One vertical pivot is needed for a bar that balances the two sides of a rover's suspension, standing on a 3 mm aluminium tray. With heights taken from the tray's underside, the pivot passes a 10 mm reamed hole, a 2 mm washer lies on the tray, and the bar with its plain bearings fills 5 to 19 mm and needs 0.5 mm of play; three 4.5 mm holes in the tray lie on a 15 mm radius, and a cable slot starts 33 mm from the axis. Two rods push the bar with 680 N in all at 25 mm height while it swings 14° each way.

The rods bend the post most at the tray's underside, because it has play in the hole and is held only below it: 680 N x 25 mm = 17 N m. On a 9.96 mm journal that is about 175 MPa. Tempered 42CrMo4 carries it with a wide margin and gives the plain bearings a hard running surface.

A thin tray can't hold a slender pin upright by its hole alone. The post therefore has a flange in one piece with it, 40 mm across and 6 mm thick, which bears on the tray's underside. Three M4 threads in the flange take screws from above, so the post can be released from the bar's side. The flange's edge stays 13 mm from the cable slot.

A circlip groove at 19.5 mm, 1.1 mm wide and 9.6 mm in diameter, keeps the bar on with its 0.5 mm of play. Another 2 mm of journal above it backs the ring. All of it is turned from bar; the flange is then tapped in a jig.

CAD program (FreeCAD, mm):

```python
"""Differential post."""

import math
import FreeCAD as App
import Part
from FreeCAD import Vector

LEAD = 0.5  # lead-in chamfer of seats and spigots
SLIP = 0.04
BUSH_T = 1
PLATE_PLAY = 0.5  # end play where the thickness of rolled plate counts
ROCKER_T = 12
POST_BUSH, POST_GROOVE = (10, 12, 18), (9.6, 1.1)  # bore, outside, flange; DIN 471 ring 10
PLATE = 3
TRAY_Z = 204
DIFF_WASHER_T, DIFF_FLANGE_R, DIFF_FLANGE_T = 2, 20, 6
DIFF_SCREWS = [(15 * math.cos(math.radians(a)), 15 * math.sin(math.radians(a))) for a in (90, 210, 330)]
DIFF_Z = TRAY_Z + PLATE + DIFF_WASHER_T + BUSH_T
DIFF_GROOVE_Z = DIFF_Z + ROCKER_T + BUSH_T + PLATE_PLAY - TRAY_Z
_post = (POST_BUSH[0] - SLIP) / 2
_post_top = DIFF_GROOVE_Z + POST_GROOVE[1] + 2
DIFF_POST_SECTION = [(0, -DIFF_FLANGE_T), (DIFF_FLANGE_R - LEAD, -DIFF_FLANGE_T), (DIFF_FLANGE_R, LEAD - DIFF_FLANGE_T), (DIFF_FLANGE_R, 0), (_post, 0), (_post, _post_top - LEAD),
                     (_post - LEAD, _post_top), (0, _post_top)]


def half_section(points):
    corners = [Vector(x, 0, z) for x, z in points]
    return Part.Face(Part.makePolygon(corners + corners[:1]))


def bored(x, y, d, depth):
    """A flat-bottomed or through hole."""
    return Part.makeCylinder(d / 2, depth, Vector(x, y, -depth))


def ring_groove(z, d, width):
    """A groove round a shaft that lies along z."""
    base = Vector(0, 0, z)
    return Part.makeCylinder(d, width, base).cut(Part.makeCylinder(d / 2, width, base))


post = half_section(DIFF_POST_SECTION).revolve(Vector(0, 0, 0), Vector(0, 0, 1), 360)
post = post.cut(ring_groove(DIFF_GROOVE_Z, *POST_GROOVE))
for x, y in DIFF_SCREWS:
    post = post.cut(bored(x, y, 4, DIFF_FLANGE_T))

result = post
Part.show(result)
```
